A model helicopter's motor drives its rotor through one pair of gears, and this is the small one.

Requirements:
- reduction 8 to 1, into an acetal gear of 120 teeth, module 0.4, 20° pressure angle, profile shift −0.3, 3 mm wide
- centre distance 27.0 mm
- motor shaft 2.5 mm, ending 11.3 mm above the motor's face; the gear lies from 7.5 to 10.5 above that face, and the motor's mount reaches up to 3.4
- torque up to 0.04 N m, speed up to 36,000 rpm
- must stay on the shaft without a key or flat
- 3,000 a year

Eight to one from 120 teeth means 15 teeth. At 20° a 15-tooth gear is undercut unless it is shifted by about 0.12. A shift of +0.3 cures that, and it cancels the wheel's −0.3, so the centres stay at 27.0 mm. The outside comes to 7.04 mm.

Tooth force is 0.04 / 0.003 = 13 N, about 37 MPa at the root over the wheel's 3 mm. Brass carries that, and it turns and hobs quickly. The teeth are 4.6 mm long and overlap the wheel by 0.8 mm at each end, so the height setting isn't critical. The top is flush with the motor shaft.

The bore is reamed to 2.48 for a press fit, with a 0.3 mm lead-in at the end that goes on first. There are 1.38 mm of brass between bore and tooth root.

CAD program (CadQuery, mm):

```python
"""Pinion. z = 0 is the wheel's lower face, 7.5 mm above the motor's face; +z points away from the motor."""

import math
import cadquery as cq

LEAD_IN = 0.3
MODULE = 0.4
PINION_TEETH = 15
SHIFT = 0.3
BACKLASH = 0.05
GEAR_W = 3
MOTOR_SHAFT = 2.5
EDGE = 0.15


def gear_outline(teeth, shift, z):
    """Teeth of 20 degrees, with a tooth on the x axis. Each flank is drawn as an arc within 0.02 mm of the involute, which the hob cuts."""
    pitch_r, angle = MODULE * teeth / 2, math.radians(20)
    base, root, tip = pitch_r * math.cos(angle), pitch_r + MODULE * (shift - 1.25), pitch_r + MODULE * (shift + 1)

    def involute(a):
        return math.tan(a) - a

    def half(r):
        thickness = MODULE * (math.pi / 2 + 2 * shift * math.tan(angle)) - BACKLASH
        return thickness / (2 * pitch_r) + involute(angle) - involute(math.acos(min(1, base / r)))

    def point(r, side, n):
        a = 2 * math.pi * n / teeth + side * half(r)
        return r * math.cos(a), r * math.sin(a)

    sketch = cq.Workplane("XY", origin=(0, 0, z)).moveTo(*point(root, -1, 0))
    for k in range(teeth):
        sketch = (
            sketch.threePointArc(point(pitch_r, -1, k), point(tip, -1, k))
            .lineTo(*point(tip, 1, k))
            .threePointArc(point(pitch_r, 1, k), point(root, 1, k))
            .lineTo(*point(root, -1, k + 1))
        )
    return sketch.close()


PINION_Z = (-0.8, GEAR_W + 0.8)
z0, z1 = PINION_Z
tip_r = MODULE * (PINION_TEETH + 2 + 2 * SHIFT) / 2
bore_r = (MOTOR_SHAFT - 0.02) / 2

# The blank stands proud of the teeth, so that only its conical ends trim them
blank = (
    cq.Workplane("XZ")
    .polyline(
        [
            (bore_r + LEAD_IN, z0),
            (tip_r - EDGE, z0),
            (tip_r + EDGE, z0 + 2 * EDGE),
            (tip_r + EDGE, z1 - 2 * EDGE),
            (tip_r - EDGE, z1),
            (bore_r, z1),
            (bore_r, z0 + LEAD_IN),
        ]
    )
    .close()
    .revolve(360, (0, 0, 0), (0, 1, 0))
)

teeth = gear_outline(PINION_TEETH, SHIFT, z0 - 1).extrude(z1 - z0 + 2)

result = blank.intersect(teeth)
```
